Two carbon rods, 6 × 98 mm, carry the wings of a small model airplane. I need the piece that joins them in the middle of the fuselage.

Datum is the centre of a plastic sleeve that lies across the fuselage, 36.4 mm long. Its mouths are 14.6 mm fore and aft by 17.6 mm high, and it narrows to 14.3 × 17.3 mm in the middle. Just outside the mouths there is room up to 10 mm above the datum. The wings' end faces stand 21.1 mm out at the sleeve's top and 22.3 mm at its bottom. Each rod rises outward at 4°, starts 1.3 mm from the centre plane, and would cross that plane 1.9 mm below the datum.

Each wing lifts with up to 23 N, 259 mm out. The customer pushes the joiner in from one side by hand. It must then stay put against 15 N while the first wing goes on, and come out again below 50 N. 20,000 a year.

The bending of both wings passes through this piece, so it is glass-filled nylon moulded straight round the rods. That fixes the 4° angles in the mould and leaves no glue joint to fail.

The block is 41.6 mm long, 16.9 mm high and 13.9 mm deep, which slides in the sleeve with about 0.2 mm a side at its middle. Each rod is held over 19.5 mm. The moment there is 23 × 248 = 5700 N·mm, and the pressure 6 × 5700 / (6 × 19.5²) = 15 MPa. Between the rods the nylon alone carries 5950 N·mm at about 11 MPa.

Two fingers on top, 1.2 mm thick, click over the sleeve's ends. Their barbs are 1.3 mm high, and a gap of 1.4 mm lets them duck. The strain in passing is about 1.2%. The barbs' backs slope at 55°, which multiplies the finger's force by 2.3 to 3. A pull presses the block onto the sleeve's floor, so a barb overlaps the mouth by only 16.9 + 1.3 − 17.6 = 0.6 mm. The mould's draft thins the fingers to 1.1 mm at their edges. At 14 N/mm for a moist finger and 22 N/mm for a dry one, it lets go at about 19 to 40 N. Barbs of 1 mm on fingers of 1.1 mm would overlap by 0.3 mm and let go at about 8 to 16 N, where 15 N is needed. The barbs reach 9.75 mm above the datum, within the room outside the mouths. The thick middle between the fingers' roots is cored from both faces down to a 3.6 mm web.

The part in CadQuery (millimetres):

```python
"""Joiner block. Moulded over the inner ends of both rods, which it encloses all round; its top is two spring fingers."""

import math
import cadquery as cq

SIDES = (-1, 1)  # port, starboard
WING_Z, DIHEDRAL = 116.5, 4
GLUE = 0.1
ROOT_Z = 10
SLEEVE_W, SLEEVE_H, SLEEVE_L, SLEEVE_WALL, SLEEVE_Z = 17, 20, 36.4, 1.2, 128.4
BLOCK_L, BLOCK_PLAY = 41.6, 0.35
BLOCK_CELL, BLOCK_WEB = (-3, 3, 2, 5.5), 3.6  # cored out between the fingers' roots
FINGER_ROOT, FINGER_T, FINGER_GAP, FINGER_BARB, FINGER_RAMP = 6, 1.2, 1.4, 1.3, 55  # two spring fingers click over the sleeve's ends; the barbs still overlap them by 0.6 with the block on the sleeve's floor
ROD_D, ROD_FROM, ROD_TO = 6, 2, 100


def joiner_rod_frame(side):
    """Z along the rod, from its inner end."""
    c, s = math.cos(math.radians(DIHEDRAL)), math.sin(math.radians(DIHEDRAL))
    origin = (side * (ROD_FROM * c - ROOT_Z * s), WING_Z + ROD_FROM * s + ROOT_Z * c - SLEEVE_Z, 0)
    return cq.Plane(origin=origin, xDir=(0, 0, 1), normal=(side * c, s, 0))  # X to starboard, Y up, Z aft


def make_joiner_rod(side):
    """A rod, as it lies in the block's mould."""
    return (
        cq.Workplane(joiner_rod_frame(side))
        .circle(ROD_D / 2)
        .extrude(ROD_TO - ROD_FROM)
        .edges("%CIRCLE")
        .chamfer(ROD_D / 10)
    )


BLOCK_TOP = SLEEVE_H / 2 - SLEEVE_WALL - BLOCK_PLAY

x, y, z, barb = BLOCK_L / 2, BLOCK_TOP, SLEEVE_W / 2 - SLEEVE_WALL - BLOCK_PLAY, SLEEVE_L / 2 - GLUE
crest, under = barb + FINGER_BARB / math.tan(math.radians(FINGER_RAMP)), y - FINGER_T
half = [(x - 1, -y), (x, 1 - y), (x, under - FINGER_GAP), (FINGER_ROOT, under - FINGER_GAP), (FINGER_ROOT - 0.4, under - FINGER_GAP / 2), (FINGER_ROOT, under), (x, under),
        (x, y), (crest + 0.3, y + FINGER_BARB), (crest, y + FINGER_BARB), (barb, y)]

x0, x1, y0, y1 = BLOCK_CELL
cell = (
    cq.Workplane("XY", origin=((x0 + x1) / 2, (y0 + y1) / 2, z))
    .placeSketch(cq.Sketch().rect(x1 - x0, y1 - y0).vertices().fillet(1))
    .extrude(-(z - BLOCK_WEB / 2), taper=1)
)

block = (
    cq.Workplane("XY")
    .polyline(half + [(-a, b) for a, b in half[::-1]])
    .close()
    .extrude(z, taper=0.5)
    .cut(cell)
    .mirror("XY", union=True)
)
for side in SIDES:
    block = block.cut(make_joiner_rod(side))

result = block
```
